Needed: a side cover for a robot's forearm, one design that fits left and right when turned over about the forearm's long axis. Twenty a year, for a clean lab.

Measure from the roll axis, which runs along the middle of the forearm, and from the front end of its beam.

- The beam is 26 mm wide, with flat sides.
- Each side has two M3 threads level with the axis, 33 and 47 mm behind the front end. At the front one the wall is only 3.5 mm thick, with a bearing bore behind it. Screws are M3 x 8 at both.
- A belt guard, 24 mm in radius about the axis, reaches from 24.5 mm ahead of the front end to 7 mm behind it. Below the axis its sides run straight down, 24 mm out. The cover goes over its side.
- The wrist turns 26 mm ahead of the front end.
- The upper arm closes over the back of the forearm as the elbow bends. With the elbow on its stop, the upper arm's edge is a hollow arc of 150 mm radius, centred 39.7 mm ahead of the front end and 104.1 mm below the axis. The cover must stay inside that arc.
- A thin stuck-on panel must hide the screws.
- Loads are from handling only.

On the other side the part sits upside down. It is therefore the same above and below the axis, so that both sides look alike: the outline is two arcs, 13 mm in radius at the front and 17 at the back, joined by straight lines. The back arc is centred 42 mm behind the front end, 132.3 mm from the centre of the upper arm's arc. It therefore reaches 149.3 mm of the 150, and clears the upper arm by 0.7 mm with the elbow on its stop. It is sintered in PA12 as a hollow shell with 1.6 mm walls.

The outer face stands 35 mm from the axis, which carries the cover over the 24 mm belt guard. The inner side is cut away to 24.3 mm there, a gap of 0.3 mm. The last 7 mm of the sides slope in by 5 mm.

Two 9 mm bosses reach the beam and take the screws. The front head sits 5 mm from the beam, so an M3 x 8 enters by 3 mm and stays out of the bearing bore behind the 3.5 mm wall. The rear head sits 3 mm away, and its screw gets 5 mm of thread. The rim stays 0.3 mm off the beam, so the bosses do the seating.

A recess 1 mm deep in the face locates the panel over both screw holes.

The model, in build123d:

```python
"""Forearm cover, as it sits on the +x side. The roll axis is y, and runs from the wrist's centre toward the elbow; the beam's front end is at y = 81."""

import math
from build123d import *

BEAM_HALF = 13
BEAM_FRONT = 81
WRIST_PLATE_T = 7
FORE_COVER_Y, FORE_COVER_R, FORE_COVER_X = (69, 123), (13, 17), 35
FORE_SCREW_Y, FORE_SCREW_GRIP = (114, 128), (5, 3)  # under the panel; the front screw ends in the wall round the bearing bore
GUARD_Y = (56.5, BEAM_FRONT + WRIST_PLATE_T)
GUARD_R = 24
CLEARANCE = {1.6: 1.8, 2: 2.2, 2.5: 2.9, 3: 3.4, 4: 4.5, 5: 5.5, 6: 6.6, 8: 9}
COUNTERBORE = {1.6: 3.3, 2: 4.3, 2.5: 5, 3: 6, 4: 8, 5: 10, 6: 11, 8: 15}
X, Y, Z = Vector(1, 0, 0), Vector(0, 1, 0), Vector(0, 0, 1)
CUT = Mode.SUBTRACT


def polar(r, degrees):
    return r * math.cos(math.radians(degrees)), r * math.sin(math.radians(degrees))


def frame(at, way, across=None):
    """A place whose z axis points that way."""
    return Location(Plane(origin=at, x_dir=across, z_dir=way))


def outline(*corners):
    """A sketch through corners (u, v) or (u, v, radius)."""
    with BuildSketch() as sketch:
        Polygon(*[c[:2] for c in corners], align=None)
        for u, v, *radius in corners:
            if radius:
                fillet(sketch.vertices().sort_by_distance((u, v, 0))[0], radius[0])
    return sketch.sketch


def oblong(u, v, radius=0):
    return outline(*[(a, b, radius) if radius else (a, b) for a, b in ((u[0], v[0]), (u[1], v[0]), (u[1], v[1]), (u[0], v[1]))])


def lobe(a, ra, b, rb):
    """Two circles and the tangents between them."""
    way = math.degrees(math.atan2(b[1] - a[1], b[0] - a[0]))
    lean = math.degrees(math.acos((ra - rb) / math.dist(a, b)))
    on = lambda centre, r, angle: Vector(centre) + Vector(polar(r, way + angle))
    with BuildSketch() as sketch:
        with BuildLine():
            ThreePointArc(on(a, ra, lean), on(a, ra, 180), on(a, ra, -lean))
            Line(on(a, ra, -lean), on(b, rb, -lean))
            ThreePointArc(on(b, rb, -lean), on(b, rb, 0), on(b, rb, lean))
            Line(on(b, rb, lean), on(a, ra, lean))
        make_face()
    return sketch.sketch


def laid(sketch, axis, at):
    """The sketch square to an axis: (y, z) for x, (x, z) for y, (x, y) for z."""
    return {"x": Plane.YZ.offset(at), "y": Plane.XZ.offset(-at), "z": Plane.XY.offset(at)}[axis] * sketch


def pad(sketch, axis, start, end, mode=Mode.ADD, place=Location()):
    way = (place * Pos({"x": X, "y": Y, "z": Z}[axis])).position - place.position
    extrude(place * laid(sketch, axis, min(start, end)), abs(end - start), dir=way, mode=mode)


def block(x, y, z, mode=Mode.ADD, place=Location()):
    pad(oblong(x, y), "z", *z, mode, place)


def boss(d, at, way, length, mode=Mode.ADD):
    with Locations(frame(at, way)):
        Cylinder(d / 2, length, align=(Align.CENTER, Align.CENTER, Align.MIN), mode=mode)


def hole(d, at, way, depth):
    boss(d, at, way, depth, CUT)


def counterbored(size, at, way, through, sink):
    hole(CLEARANCE[size], at, way, through)
    hole(COUNTERBORE[size], at, way, sink)


def fore_outline(inset):
    return lobe((FORE_COVER_Y[0], 0), FORE_COVER_R[0] - inset, (FORE_COVER_Y[1], 0), FORE_COVER_R[1] - inset)


rim, face, nose = BEAM_HALF + 0.3, FORE_COVER_X, FORE_COVER_Y[0] - FORE_COVER_R[0]
with BuildPart() as part:
    loft([laid(fore_outline(inset), "x", x) for inset, x in ((0, rim), (0, face - 7), (5, face))], ruled=True)
    loft([laid(fore_outline(inset), "x", x) for inset, x in ((1.6, rim), (1.6, face - 8), (5.6, face - 2.6))], ruled=True, mode=CUT)
    block((0, GUARD_R + 0.3), (40, GUARD_Y[1] + 0.3), (-20, 20), CUT)
    pad(fore_outline(6), "x", face - 1, face, CUT)
    pad(outline((rim, nose - 1), (face, nose - 1), (face, nose + 5.5), (face - 7, nose + 0.5), (rim, nose + 0.5)), "z", -0.3, 0.3, CUT)  # a groove 0.5 mm deep in the nose, for looks
    for y, grip in zip(FORE_SCREW_Y, FORE_SCREW_GRIP):
        boss(9, (BEAM_HALF, y, 0), X, face - 2 - BEAM_HALF)
        counterbored(3, (face, y, 0), -X, 25, face - BEAM_HALF - grip)

result = part.part
```
